A toy's driven wheel hangs on this part, outside a plastic gearbox. z runs outward along its axis, in millimetres.

- Inner bearing: bore 3.1, z -2.95 to 1.2.
- Gear: bore 2.94, z 1.4 to 6.3, pressed on from the inner end; above it a recess 6.7 across. It must not slip at 0.045 N m.
- Lid: inner face at z 7.8; bearing bore 5.1 to z 13.2. The lid goes on over the outer end.
- Wheel's clutch: round bore 5.08 to z 26.5, then a hexagonal bore, 4.28 across flats narrowing to 4.15, to z 33.2. It slides on from outside.
- Retainer: DIN 6799 clip, size 3.2.
- The wheel's middle is at z 28. A push on the toy puts 60 N across the axle there; a pull puts 90 N along it.
- The wheel must never leave the gearbox.
- Room: nothing beyond z 40.
- 200,000 a year.

To keep the wheel on, the axle needs a collar larger than the lid's bore, in one piece with the shaft. Turning it from 7 mm bar would waste most of the steel. Cold heading upsets the collar from wire, which pays at 200,000 a year, and 23MnB4 heads well and can then be hardened.

The collar is 6.4 mm across, from z 6.3 to 7.7. It stops the gear from below and bears on the lid when the wheel is pulled.

The journal is 5 mm. The 60 N acts 14.8 mm outside the lid's bearing and bends it with 888 N mm, or 72 MPa. About 450 N mm remain in the 3 mm shank under the collar, or 170 MPa.

At z 26.5 a hexagon 4.1 mm across flats begins. Its corners measure 4.7 mm, so it passes the lid. Beyond it lies the clip's 3.2 mm groove, where 90 N gives 11 MPa. The knurl under the gear is drawn smooth.

CAD program (CadQuery, mm):

```python
"""Axle. Its collar, under the case's lid, and its E-clip lock the wheel to the gearbox. The knurl under the output gear, 0.12 over the diameter, is drawn smooth."""

import math
import cadquery as cq

WHEEL_OUT = 28.5  # to the wheel's middle, from a plane that lies CASE_Z inside z = 0
CLUTCH_SHOULDER = -1.5
CLUTCH_END = (8.5, 5.2)
LEAD_IN = 0.3
AXLE_D, AXLE_END, AXLE_L, AXLE_JOURNAL, AXLE_HEX, AXLE_COLLAR = 3, -2.7, 38, 5, 4.1, (6.4, 6.3, 7.7)  # the collar: across, from, to
CLIP_SHAFT = 4
CLIP_GROOVE = 3.2
CLIP_T = 0.6
CLIP_ROOM = 0.25  # between the clutch and the clip's groove
CASE_Z = 0.5
AXLE_SHOULDER, AXLE_GROOVE = (WHEEL_OUT - CASE_Z + z for z in (CLUTCH_SHOULDER, CLUTCH_END[1] + CLIP_ROOM))


def axle_profile():
    """The axle as it is headed, before its hexagon and its groove: (radius, z)."""
    (collar, under, over), r, tip, corner, end = AXLE_COLLAR, AXLE_D / 2, CLIP_SHAFT / 2, AXLE_HEX / math.sqrt(3), AXLE_END + AXLE_L
    return [(0, AXLE_END), (r - LEAD_IN, AXLE_END), (r, AXLE_END + LEAD_IN), (r, under), (collar / 2, under), (collar / 2, over), (AXLE_JOURNAL / 2, over), (AXLE_JOURNAL / 2, AXLE_SHOULDER),
            (corner, AXLE_SHOULDER), (corner, AXLE_GROOVE - 0.8), (tip, AXLE_GROOVE - 0.2), (tip, end - LEAD_IN), (tip - LEAD_IN, end), (0, end)]


axle = cq.Workplane("XZ").polyline(axle_profile()).close().revolve(360, (0, 0), (0, 1))
groove = (
    cq.Workplane("XY")
    .workplane(offset=AXLE_GROOVE)
    .circle(AXLE_JOURNAL)
    .circle(CLIP_GROOVE / 2)
    .extrude(CLIP_T + 0.05)
)
around_hexagon = (
    cq.Workplane("XY")
    .workplane(offset=AXLE_SHOULDER)
    .circle(AXLE_JOURNAL)
    .polygon(6, 2 * AXLE_HEX / math.sqrt(3))
    .extrude(AXLE_GROOVE - AXLE_SHOULDER)
)

result = axle.cut(groove).cut(around_hexagon)
```
